A folding crate's sides are joined to its base and roof by short hinges, sixteen in each crate, so 1.6 million a year. I want one part for all of them.

Each joins two parallel 3.8 mm steel wires whose axes are 9.5 mm apart. It must stay fixed on one wire and let the other turn through more than 90°, and along one edge of the roof through almost 270°. Both wires are already part of welded panels, so the hinge has to go on from the side. At the tightest place there is 20.3 mm along the wires between neighbouring crossings.

Worst load: a dog steps on a doorway, and four hinges share 230 N, not always evenly. There the two wires lie almost level with each other, so the load acts 9.4 mm from the support. The crate is dipped in paint afterwards, and the hinges must still turn.

Going on from the side means wrapping, so the part is stamped from soft DC01 strip as an open U, closed round both wires by a crimping tool and spot welded to one.

It is 20 mm long, as much as the tightest place allows. Shared evenly, the load on each hinge is 57.5 N at 9.4 mm, or 540 N·mm. In 1.0 mm strip the plastic section is 20 × 1² / 4 = 5 mm³, which gives 108 MPa. In 0.8 mm it would be 169 MPa, and DC01 can yield at about 140, so 1.0 mm it is. That leaves about 30% for uneven sharing, which a test must confirm.

One end fits its wire closely for the weld. The other has a 2.4 mm inside radius, 0.5 mm more than the wire's, so that paint does not lock it. The seam is tucked in between the wires, where a 4 mm tongue enters a fork.

The part in CadQuery (millimetres):

```python
"""Hinge clip. Spot welded to one wire; the other turns in it."""

from math import asin, cos, pi, sin, sqrt
import cadquery as cq

HEAVY = 3.8
CLIP_SPAN, CLIP_L = 9.5, 20
CLIP_T = 1.0
CLIP_R, CLIP_TONGUE, CLIP_GAP = HEAVY / 2 + 0.5, 4, 0.3
CLIP_TUCK, TUCK_R = 1, 0.6  # the seam is pressed in between the two wires


def mirrored(corners, axis=0):
    """The corners, followed by their mirror image."""
    return [*corners, *((*c[:axis], -c[axis], *c[axis + 1:]) for c in reversed(corners))]


def polar(center, radius, angle):
    """The point at an angle on a circle."""
    return center[0] + radius * cos(angle), center[1] + radius * sin(angle)


length = CLIP_L
span = CLIP_SPAN
grip_r = HEAVY / 2
t = CLIP_T


def outline(wall):
    """The room for the two wires, grown by the wall."""
    bend = TUCK_R + t
    height = CLIP_TUCK + bend
    grip, pivot = (0, 0), (span, 0)
    grip_bend = (sqrt((grip_r + bend) ** 2 - height ** 2), height)
    pivot_bend = (span - sqrt((CLIP_R + bend) ** 2 - height ** 2), height)
    grip_angle = asin(height / (grip_r + bend))
    pivot_angle = asin(height / (CLIP_R + bend))
    back = -pi / 2 - asin((CLIP_R - grip_r) / span)

    r1, r2, r3 = grip_r + wall, CLIP_R + wall, bend - wall
    start = polar(grip, r1, grip_angle)
    return (
        cq.Workplane("YZ")
        .moveTo(*start)
        .threePointArc(polar(grip, r1, pi), polar(grip, r1, back))
        .lineTo(*polar(pivot, r2, back))
        .threePointArc(polar(pivot, r2, 0), polar(pivot, r2, pi - pivot_angle))
        .threePointArc(
            polar(pivot_bend, r3, -(pi / 2 + pivot_angle) / 2),
            polar(pivot_bend, r3, -pi / 2),
        )
        .lineTo(*polar(grip_bend, r3, -pi / 2))
        .threePointArc(polar(grip_bend, r3, (grip_angle - 3 * pi / 2) / 2), start)
        .close()
    )


band = outline(t).extrude(length / 2, both=True).cut(outline(0).extrude(length / 2, both=True))

root, tip = (span - CLIP_TONGUE) / 2, (span + CLIP_TONGUE) / 2
side, gap = length / 4, CLIP_GAP / 2
upper = mirrored([(-length, root + gap), (-side - gap, root + gap), (-side - gap, tip + gap)])
lower = mirrored([(-length, root - gap), (-side + gap, root - gap), (-side + gap, tip - gap)])
seam = cq.Workplane("XY").polyline([*upper, *reversed(lower)]).close().extrude(2 * CLIP_R)

result = band.cut(seam)
```
